A thumb slide under the lid of a robot vacuum cleaner's dust bin latches the bin; this part holds the slide and its spring to the PC-ABS lid. Depths count from the lid's underside, lengths forward from the slide's rear edge at rest. The slide's plate is 28 mm wide, 14.6 long and 1.8 thick, starts at 0.2 mm depth and moves 2.6 mm back. A bolt 10 mm wide hangs from its front, from 12.4 mm on. The spring, 3.6 mm across, lies at 5.7 mm depth from -2.1 mm to the bolt's back at 12.5. Two fences on the lid stand 32.2 mm apart. The part must pass an opening from -4.9 to 15 mm. An ejector pulls the latched bolt down with 15 N all the time, and the bin gets washed. 100,000 a year.

The latch pulls the slide away from the lid all the time, so this part is a load-bearing tray. It is PC-ABS like the lid, so that the two can be welded without screws that would rust in the wash. Ultrasonic welding, the usual way at this number, doesn't join a flat rim reliably, so a pointed ridge 0.4 mm high and 0.8 mm wide at its foot runs along the middle of all three sides and melts into the joint. The melt leaves a film of about 0.1 mm at most, which adds to the slide's play below.

The tray is 32 mm wide at its floor and tapers to 31.9 mm at the lid, where it fits between the fences with about 0.16 mm to each side. Its pocket leaves the slide about 0.25 mm at each side and 0.15 mm below. The floor is 1.55 mm thick and carries the 15 N on both sides of the bolt. A notch 10.8 mm wide lets the bolt through and runs far enough back for its 2.6 mm of travel.

Under the floor hangs a trough a little over 4 mm wide, with 1.4 mm walls. It keeps the thin spring from buckling and is open in front, where the spring bears on the bolt. Pocket and trough open the same way, so one mould half forms both.

The part in build123d (millimetres):

```python
"""Button keeper. Welded under the bin lid: it guides the button (the thumb slide) and seats its spring.

x runs across, y forward and z up. The lid's underside lies at z = 83, the slide's rear edge at rest at y = 62.4.
"""

import math
from build123d import *

SEAT_Z = 82.8
CATCH_Y = 77.4
RIDGE = 0.4  # height of the welding ridge, and half the width of its foot


def tan(degrees):
    return math.tan(math.radians(degrees))


def rect(x0, x1, y0, y1, radius=0):
    return [(x0, y0, radius), (x1, y0, radius), (x1, y1, radius), (x0, y1, radius)]


def rim(corners, z, grow=0):
    """The edges of an outline at height z, grown all round."""
    points = [Vector(c[0], c[1], z) for c in corners]
    hand = math.copysign(1, sum(a.cross(b).Z for a, b in zip(points, points[1:] + points[:1])))
    ends = []
    for k, p in enumerate(points):
        a, b = (p - points[k - 1]).normalized(), (points[(k + 1) % len(points)] - p).normalized()
        p = p + Vector(a.Y + b.Y, -a.X - b.X) * (hand * grow / (1 + a.dot(b)))
        if len(corners[k]) < 3 or not corners[k][2]:
            ends.append((p,))
            continue
        radius, half = max(corners[k][2] + grow * math.copysign(1, hand * a.cross(b).Z), 0.2), math.radians(a.get_angle(b)) / 2
        ends.append((p - a * (radius * math.tan(half)), p + (b - a).normalized() * (radius / math.cos(half) - radius), p + b * (radius * math.tan(half))))
    edges = []
    for here, there in zip(ends, ends[1:] + ends[:1]):
        if len(here) == 3:
            edges.append(Edge.make_three_point_arc(*here))
        if (there[0] - here[-1]).length > 1e-5:
            edges.append(Edge.make_line(here[-1], there[0]))
    return edges


def pad(corners, z0, z1, grow=0, draft=1):
    """An outline at z0, drawn to z1; it narrows on the way by the draft."""
    first = rim(corners, z0, grow)
    if not draft:
        return Solid.extrude(Face(Wire(first)), (0, 0, z1 - z0))
    last, sides = rim(corners, z1, grow - abs(z1 - z0) * tan(draft)), []
    for a, b in zip(first, last):
        if a.geom_type == GeomType.LINE:
            sides.append(Face(Wire.make_polygon([a @ 0, a @ 1, b @ 1, b @ 0])))
        elif math.dist(tuple(a.arc_center)[:2], tuple(b.arc_center)[:2]) < 1e-6:
            sides.append(Face.revolve(Edge.make_line(a @ 0, b @ 0), math.degrees(a.length / a.radius), Axis(a.arc_center, (a @ 0 - a.arc_center).cross(a % 0))))
        else:
            sides.append(Face.make_surface_from_curves(a, b))
    return Solid(Shell([*sides, Face(Wire(first)), Face(Wire(last))])).fix()


def slab(x0, x1, y0, y1, z0, z1):
    return Solid.make_box(abs(x1 - x0), abs(y1 - y0), abs(z1 - z0), Plane((min(x0, x1), min(y0, y1), min(z0, z1))))


def keeper_trough(depth=0):
    return pad(rect(-2.2, 2.2, 60.2, 72), SEAT_Z - 2, 75.4 - depth, depth)


top = SEAT_Z + 0.2
with BuildPart() as keeper:
    add([pad(rect(-16, 16, 58.2, CATCH_Y - 0.8), top - 3.7, top) - slab(-5.4, 5.4, 71.6, 80, 70, 90), keeper_trough(1.4) & slab(-9, 9, 50, 71.5, 70, 90)])
    add([pad(rect(-14.3, 14.3, 59.6, 80), top + 1, top - 2.15), keeper_trough() + slab(-2.2, 2.2, 60.2, 72, SEAT_Z - 2, top)], mode=Mode.SUBTRACT)
    # the ridge along the middle of the rim, which melts into the joint with the lid
    add(pad(rect(-15.1, 15.1, 58.94, 76), top, top + 1, RIDGE, 45) - pad(rect(-15.1, 15.1, 58.94, 80), top, top + 1, -RIDGE, -45))

result = keeper.part
```
